Inside a three-phase motor, this part joins six windings and three supply leads, two windings in series to each phase of a star, at 0.95 A rms and crests of 2.6 A; 10,000 are needed a year. It lies round a 21 mm metal boss and inside a 35.6 mm metal lip, in a 1.0 mm high space between the windings above and a metal shelf below that reaches 29.5 mm across. Measured from the axis, with the leads at 90 degrees, six 0.28 mm wire ends come down at radius 16.53 mm, at 11 degrees and every 60 on, six more at radius 16.04 mm, at 57.3 degrees and every 60 on, and the 0.7 mm tinned leads come up at 12.1 mm toward the leads' side, on the centreline and 3 mm to either side. They pass, and are soldered, through a window in the metal below, 9 mm wide and reaching from 10.8 to 17 mm from the axis.

Fifteen conductors have to meet in a space 1 mm high. A two-layer FR4 board does it without loose wires: its tracks are the crossovers and the star point, and each end needs only one soldered joint.

The board is a ring of 35 mm with a 21.6 mm bore, which leaves 0.3 mm to the metal on both sides. At 0.8 mm thick it keeps 0.2 mm above the shelf.

The twelve winding holes are 0.6 mm, about twice the wire, so that all the ends can be threaded at once. The outer ones still keep 0.67 mm to the board's edge. The three lead holes are 0.8 mm, close round the 0.7 mm strands. All are plated, so solder fills them from below and holds the ends through the full thickness.

The model, in CadQuery:

```python
"""Terminal board."""

import math

import cadquery as cq

TEETH = 24
TOOTH_W = 1.5
COAT_T = 0.1  # epoxy on the end faces and in the slots
TOOTH_ANGLE = 360 / TEETH
GROUP_TEETH = 4
WIRE_D = 0.28  # the copper; like other coats, its enamel is left out
TURN_PITCH = WIRE_D + 0.04  # close wound, enamel to enamel
INNER_TURNS, OUTER_TURNS = 14.5, 12  # from the shoe to the root, and back
INNER_START, OUTER_START = 16.5, 12.3  # from the axis
GROUPS = TEETH // GROUP_TEETH
INNER_HALF_W = TOOTH_W / 2 + COAT_T + TURN_PITCH / 2
OUTER_HALF_W = INNER_HALF_W + TURN_PITCH
GROUP_ANGLES = [90 + (k * GROUP_TEETH - (GROUP_TEETH - 1) / 2) * TOOTH_ANGLE for k in range(GROUPS)]  # of each group's first tooth
BOARD_D, BOARD_BORE, BOARD_T = 35, 21.6, 0.8
COIL_HOLE_D = 0.6
STRAND_HOLE_D = 0.8
STRAND_Y = 12.1  # the row of holes for the leads, each under a slot, clear of the end turns
LEAD_PITCH = 3
LEAD_X = {"A": LEAD_PITCH, "B": 0, "C": -LEAD_PITCH}
START, FINISH = 0, -1  # a group's two ends


def rotate(point, angle):
    x, y = point
    a = math.radians(angle)
    return (x * math.cos(a) - y * math.sin(a), x * math.sin(a) + y * math.cos(a))


def coil_legs():
    """Each pass of a group's wire through a slot, in order, up and down in turn: its place, and how high its layer's end turns rise.
    A tooth takes an odd number of passes, so the next one is wound in the other sense."""
    layers = ((INNER_START, -1, INNER_HALF_W, INNER_TURNS), (OUTER_START, 1, OUTER_HALF_W, OUTER_TURNS))
    passes = [(start + way * k * TURN_PITCH / 2, half) for start, way, half, turns in layers for k in range(round(2 * turns))]
    return [(rotate((along, (-1) ** k * half), tooth * TOOTH_ANGLE), half)
            for tooth in range(GROUP_TEETH) for k, (along, half) in enumerate(passes)]


def coil_end(group, end):
    return rotate(coil_legs()[end][0], GROUP_ANGLES[group])


# Takes the twelve ends of the coil groups and the three leads in plated holes
board = (
    cq.Workplane("XY")
    .circle(BOARD_D / 2)
    .circle(BOARD_BORE / 2)
    .pushPoints([coil_end(group, end) for group in range(GROUPS) for end in (START, FINISH)])
    .circle(COIL_HOLE_D / 2)
    .pushPoints([(x, STRAND_Y) for x in LEAD_X.values()])
    .circle(STRAND_HOLE_D / 2)
    .extrude(BOARD_T)
)

result = board
```
